A thumb steers a toy through this cap, with about 1 N at its top and tilts of 27.5° each way, up to 31.6° on the diagonals. All sizes run from the stick's pivot: the lever is 4 mm round with two flats 3 mm apart and ends 14 mm up, and the fixed stick mechanism stays within a radius of 11.4 mm down to 3 mm below the pivot. The case's bezel curves round the stick no nearer than 14.2 mm, with a window 19.2 mm square, its corners rounded to a radius of 7.5 mm, whose edge should meet the cap 3.2 mm from its axis and 14.7 mm up, as the end stop. On one diagonal a switch bracket rises to 3.2 mm below the pivot. The window should look closed in normal use, and two caps a set make 400,000 a year.

Two spheres about the pivot, at 11.4 and 14.2 mm, leave a shell of free space at every tilt. The skirt lies in it, from 12.5 to 13.6 mm radius. It reaches 70° from the lever's axis. That covers the window, seen from above, up to 19° of tilt in any direction and still passes 0.5 mm over the bracket on the diagonal. At full tilt a sliver opens.

Above the skirt the cap narrows to a 6 mm neck, which meets the window's edge as the stop, then widens to a 14.8 mm head with fifteen dimples for grip.

The socket grips the lever over 5.5 mm. A rib on each flat crushes by 0.1 mm, so the cap pushes on without glue and tolerances don't make it loose. A thin bore runs on above the lever, so the neck isn't a thick lump that sinks.

The cap is moulded in ABS. The waist between head and skirt can't leave a plain two-plate tool, so two slides form it.

The model, in build123d:

```python
"""Stick cap. About the stick's pivot."""

from math import cos, radians, sin, sqrt, tan
from build123d import *

DRAFT = 0.6
LEAN = tan(radians(DRAFT))
FOOTED = (Align.CENTER, Align.CENTER, Align.MIN)
SKIRT_R, SKIRT_T, SKIRT_ANGLE, NECK_D, HEAD_D, HEAD_Z, CROWN_R, CAP_H = 13.6, 1.1, 70, 6, 14.8, 20.4, 18, 22.8
DIMPLES, DIMPLE_D = [(3.1, 5, 40), (5.8, 10, 22)], 1.4  # radius, count, first angle
LEVER_D, LEVER_FLAT, LEVER_GRIP, CRUSH = 4, 3, (8.5, 14), 0.1


def polar(r, angle):
    return Vector(r * cos(radians(angle)), r * sin(radians(angle)))


def level(z):
    return Plane.XY.offset(z)


def pillar(d, start, end):
    """A drafted boss or core pin from the height start to the height end, where it is d across."""
    wide = d / 2 + abs(end - start) * LEAN
    with BuildPart() as pin:
        with Locations((0, 0, min(start, end))):
            Cone(*((wide, d / 2) if start < end else (d / 2, wide)), abs(end - start), align=FOOTED)
    return pin.part


inner, neck, head = SKIRT_R - SKIRT_T, NECK_D / 2, HEAD_D / 2
rim, blend, tube = polar(SKIRT_R, 90 - SKIRT_ANGLE), polar(SKIRT_R, 70), neck + 0.5
with BuildPart() as socket:
    with BuildSketch(level(LEVER_GRIP[0])):
        Circle(LEVER_D / 2 + 0.05)
        Rectangle(LEVER_D + 1, LEVER_FLAT + 0.1, mode=Mode.INTERSECT)
        # a crush rib on each flat
        with GridLocations(0, LEVER_FLAT + 2 * (0.2 - CRUSH), 1, 2):
            Circle(0.2, mode=Mode.SUBTRACT)
    extrude(amount=LEVER_GRIP[1] - LEVER_GRIP[0])
    with Locations((0, 0, LEVER_GRIP[0])):
        Cone(LEVER_D / 2 + 0.2, LEVER_FLAT / 2 - 0.2, 0.6, align=FOOTED)
    add(pillar(2.3, LEVER_GRIP[1], HEAD_Z))
with BuildPart() as cap:
    with BuildSketch(Plane.XZ):
        with BuildLine():
            under = (tube + 0.1, sqrt(inner**2 - (tube + 0.1) ** 2))
            hem = (sqrt(inner**2 - rim.Y**2), rim.Y)
            Polyline((0, CAP_H), (0, LEVER_GRIP[0]), (tube, LEVER_GRIP[0]), under)
            RadiusArc(under, hem, inner)
            Line(hem, rim)
            RadiusArc(rim, blend, -SKIRT_R)
            Spline(blend, (neck, 16), (neck + 1.2, HEAD_Z - 1.4), tangents=[(-1, 0.36), (1, 0.25)], tangent_scalars=(1, 1))
            Polyline((neck + 1.2, HEAD_Z - 1.4), (head - 0.3, HEAD_Z - 0.6), (head, HEAD_Z))
            crown = CenterArc((0, CAP_H - CROWN_R), CROWN_R, 90, -22)
            TangentArc(crown @ 1, (head, HEAD_Z), tangent=crown % 1)
        make_face()
    revolve(axis=Axis.Z)
    add(socket.part, mode=Mode.SUBTRACT)
    for r, count, first in DIMPLES:
        floor = CAP_H - CROWN_R + sqrt(CROWN_R**2 - r**2) - 0.7
        with Locations((0, 0, floor)), PolarLocations(r, count, first):
            Cone(DIMPLE_D / 2 - 0.2, DIMPLE_D / 2 + 0.3, 2, align=FOOTED, mode=Mode.SUBTRACT)

result = cap.part
```
